Between a motor's aluminium frame and the cable outlet on top of it, a seal must stop splashes and also keep the power cores off the edge of the hole they drop through. From the centre of the outlet's foot (23 x 15 mm), the frame's hole is 8 mm across at (0, 2), in a wall 3 mm thick. The cores come down in a sleeve of 4.6 mm at (0, 2.8). M2 screws pass at x = ±7.8, and metal feet of 2.4 mm diameter at (±7.8, ±4.5) hold the outlet 1.2 mm above the frame. The screw holes run through into the motor, so they must be sealed as well. The frame reaches about 103 °C. Each motor takes one, 30,000 a year.

One moulding does the sealing and the lining, which saves a loose grommet. Silicone stands the frame's heat with room to spare, and compression moulding suits a small part with a collar.

The sheet is 1.5 mm thick, so the feet stop it at 20% squeeze. It is 24 x 16 mm and shows 0.5 mm round the outlet's foot.

A collar 8 mm across and 3 mm long fills the frame's hole. Its 4.5 mm bore grips the 4.6 mm sleeve. The bore sits 0.8 mm off the collar's centre, where the cores come down, and the thinnest wall is still 0.95 mm.

Holes of 1.8 mm close round the M2 screws and seal them. The holes for the feet are 2.4 mm, their own size, and place the gasket.

CAD program (FreeCAD, mm):

```python
"""Power gasket."""

import FreeCAD as App
import Part
from FreeCAD import Vector

GASKET_T = 1.5
BLOCK_W = 23
BLOCK_L = 15
BLOCK_R = 1.5
FOOT = 0.5
ROOM_FRONT = 4
BLOCK_STOP_D, BLOCK_STOP_YS, SEALING_HOLE_D = 2.4, (-4.5, 0, 4.5), 1.8  # the gaskets close round the screws
POWER_SCREWS = [(-7.8, 0), (7.8, 0)]
POWER_DROP_AT, POWER_DROP_D, POWER_COLLAR_BORE, POWER_COLLAR_L = (0, 2), 8, 4.5, 3  # the collar fills the frame's hole, and its bore grips the sleeve
CORE_BEND_R = 5.8
CORE_DROP_AT = (0, ROOM_FRONT - BLOCK_L / 2 + 0.5 + CORE_BEND_R)  # where the sleeve with the cores comes down


def block_stops(screws):
    """Two feet in line with each screw, which stand on the motor through the gasket."""
    return [(x, y) for x, screw_y in screws for y in BLOCK_STOP_YS if abs(y - screw_y) > BLOCK_STOP_D]


screws = POWER_SCREWS
drop_at = POWER_DROP_AT
drop_d = POWER_DROP_D
bore_at = CORE_DROP_AT
bore = POWER_COLLAR_BORE
collar_l = POWER_COLLAR_L


def hole(at, d):
    """A cutter through the gasket and its collar."""
    return Part.makeCylinder(d / 2, GASKET_T + collar_l + 2, Vector(*at, -collar_l - 1))


width = BLOCK_W + 2 * FOOT
length = BLOCK_L + 2 * FOOT
gasket = Part.makeBox(width, length, GASKET_T, Vector(-width / 2, -length / 2, 0))
corners = [e for e in gasket.Edges if e.BoundBox.ZLength > GASKET_T / 2]
gasket = gasket.makeFillet(BLOCK_R + FOOT, corners)

collar = Part.makeCylinder(drop_d / 2, collar_l, Vector(*drop_at, -collar_l))
gasket = gasket.fuse(collar).removeSplitter()

holes = [hole(bore_at, bore)]
holes += [hole(at, SEALING_HOLE_D) for at in screws]
holes += [hole(at, BLOCK_STOP_D) for at in block_stops(screws)]
gasket = gasket.cut(holes)

result = gasket
Part.show(result)
```
